On top of a welding robot's turret, two cables of 16 and 12 mm come up out of a fixed tube, and a cover must guide them and keep spatter and drips out. It turns with the turret by ±180° round the tube. Take the turret's machined face and its turning axis as zero: the tube's mouth has a 31 mm bore and a lip 44 mm across that ends 12 mm above the face; M4 tapped holes are at X −29.4, Y 17 and X 29.4, Y −17; a motor's flat side stands at Y −25. We build 400 robots a year.

The cover rubs on cable sheaths, so I want a smooth plastic without sharp metal edges. Acetal would give that, but it melts near 170 °C and burns on once spatter has lit it, right beside the cables. So the cap is milled from PEEK plate, also in two set-ups and without a mould: PEEK melts at about 340 °C and goes out by itself.

Underneath is a round room 45 mm across and 13 deep. It clears the fixed lip by 0.5 mm all round and 1 mm above. The roof over it is 6 mm thick, so the cap is 19 high.

The cables pass through holes of their own diameters at X 6.5 and X −9. A 1.5 mm web parts them, and together they span 29.5 mm, inside the 31 mm mouth. Square rims would chafe the sheaths as the cables twist, so the holes' rims are rounded by 0.5 mm above and below, which leaves 0.5 mm of flat on the web.

The outline is 72 × 53.5 mm. It ends at Y −24.5, half a millimetre from the motor, and leaves 2 mm of wall there. Both screw heads are sunk 5 mm.

The part in FreeCAD (millimetres):

```python
"""Tube cap, milled from PEEK plate."""

import math
import FreeCAD as App
import Part
from FreeCAD import Vector

CLEAR = {3: 3.4, 4: 4.5, 5: 5.5, 6: 6.6, 8: 9, 10: 11, 16: 18}
LEAD_IN = 0.5


def ring(count, circle, first=0):
    return [(circle / 2 * math.cos(a), circle / 2 * math.sin(a)) for a in (math.radians(first + 360 * k / count) for k in range(count))]


TUBE_D = 42
TRUNK_X = {"power trunk": 6.5, "signal trunk": -9}  # where each rises through J1
TRUNK_RIM = 0.5  # rounds each trunk's hole above and below, so that it doesn't chafe the sheath
TUBE_CAP_H = 19  # it turns with turret and trunks, and keeps spatter and drips out of the guide tube
TUBE_CAP_ROOM = (TUBE_D + 3, 13)  # diameter, depth
TUBE_CAP_HOLES = ring(2, 68, 150)
TRUNK_D = {"power trunk": 16, "signal trunk": 12}

cap = Part.makeBox(72, 53.5, TUBE_CAP_H, Vector(-36, -24.5, 0))
cap = cap.makeFillet(8, [e for e in cap.Edges if e.BoundBox.ZLength > TUBE_CAP_H / 2])

room_d, room_depth = TUBE_CAP_ROOM
tools = [
    Part.makeCylinder(room_d / 2, room_depth),
    Part.makeCone(room_d / 2 + LEAD_IN, room_d / 2, LEAD_IN),
]
for x, y in TUBE_CAP_HOLES:
    tools.append(Part.makeCylinder(CLEAR[4] / 2, TUBE_CAP_H, Vector(x, y, 0)))
    tools.append(Part.makeCylinder(8 / 2, 5, Vector(x, y, TUBE_CAP_H - 5)))
for name, x in TRUNK_X.items():
    tools.append(Part.makeCylinder(TRUNK_D[name] / 2, TUBE_CAP_H, Vector(x, 0, 0)))
for tool in tools:
    cap = cap.cut(tool)
cap = cap.removeSplitter()

rims = [e for e in cap.Edges if isinstance(e.Curve, Part.Circle) and any(abs(e.Length - math.pi * d) < 0.01 for d in TRUNK_D.values())]  # full circles only: the outline's corners share a radius with one hole
cap = cap.makeFillet(TRUNK_RIM, rims)

result = cap
Part.show(result)
```
